A 2.7 kg servomotor hangs in a robot's base and drives the first joint by a toothed belt. It needs a carrier that also lets us set the belt's tension.

Datum: the motor's axis, with y pointing away from the driven pulley, in mm. The motor has an 80 frame, a 70 pilot that is 3 high, and four clearance holes for M6 on a 90 circle, at 45° to the axes; its flange is 8 thick and its shaft points up. The carrier bolts up against two cast shelves with M5 threads at (±46, ±20). A tensioning screw at x = 41.5 pushes on the carrier's edge from y = -47, along y. The motor must move at least 1 either way. The belt drives with up to 160 N. The room is 106 wide and ends at y = 47. Indoors, 600 a year.

A flat plate does this. I laser cut it from 6 mm S235, so that the four M6 motor screws find one diameter of thread in the steel and need no nuts. Screws of 14 mm pass the 8 mm flange and end flush with the plate.

The plate is 105 x 86 mm. Its four slots are 5.5 mm wide and 8.5 mm long along y, which gives 1.5 mm of travel each way. The M5 screws hold by friction: at only 3 kN each, 4 × 3 × 0.15 = 1.8 kN, far over the belt's pull.

A laser edge is too rough to centre a motor, so the pilot is cut 1 mm small and milled to 70.04 mm. The corners toward the driven pulley have a radius of only 6 mm, which leaves a straight edge for the tensioning screw at x = 41.5. Zinc plating keeps rust away.

The model, in OpenSCAD:

```openscad
// J1 motor plate.

$fn = 96;

eps = 0.1;
slip = 0.04;
clear = 5.5;  // M5

// 80 mm motor
motor_circle = 90;
motor_screw = 6;
motor_screws = 4;
motor_pilot = 70;

j1_slots = [for (x = [-46, 46], y = [-20, 20]) [x, y]];  // about the motor

thick = 6;
outline = [[52.5, -43, 6], [52.5, 43, 12], [-52.5, 43, 12], [-52.5, -43, 6]];  // x, y, radius


// A closed outline through corners (x, y, radius).
module rounded(corners) {
    hull()
        for (c = corners)
            translate([c[0] - sign(c[0]) * c[2], c[1] - sign(c[1]) * c[2]])
                circle(c[2]);
}

module rectangle_rounded(wide, high, r) {
    offset(r = r)
        square([wide - 2 * r, high - 2 * r], center = true);
}

// Points on a bolt circle.
module circle_of(d, count, start = 0) {
    for (k = [0 : count - 1])
        rotate(start + 360 * k / count)
            translate([d / 2, 0])
                children();
}

// The motor lies against z = 0; the slots let the plate slide along y to tension the belt.
module motor_plate() {
    difference() {
        linear_extrude(thick)
            rounded(outline);

        // belt tension slots
        for (p = j1_slots)
            translate([p[0], p[1], -eps])
                linear_extrude(thick + 2 * eps)
                    rectangle_rounded(clear, clear + 3, clear / 2 - 0.01);

        // motor pilot
        translate([0, 0, -eps])
            cylinder(d = motor_pilot + slip, h = thick + 2 * eps, $fn = 192);

        // motor screws
        circle_of(motor_circle, motor_screws, 45)
            translate([0, 0, -eps])
                cylinder(d = motor_screw, h = thick + 2 * eps);
    }
}

motor_plate();
```
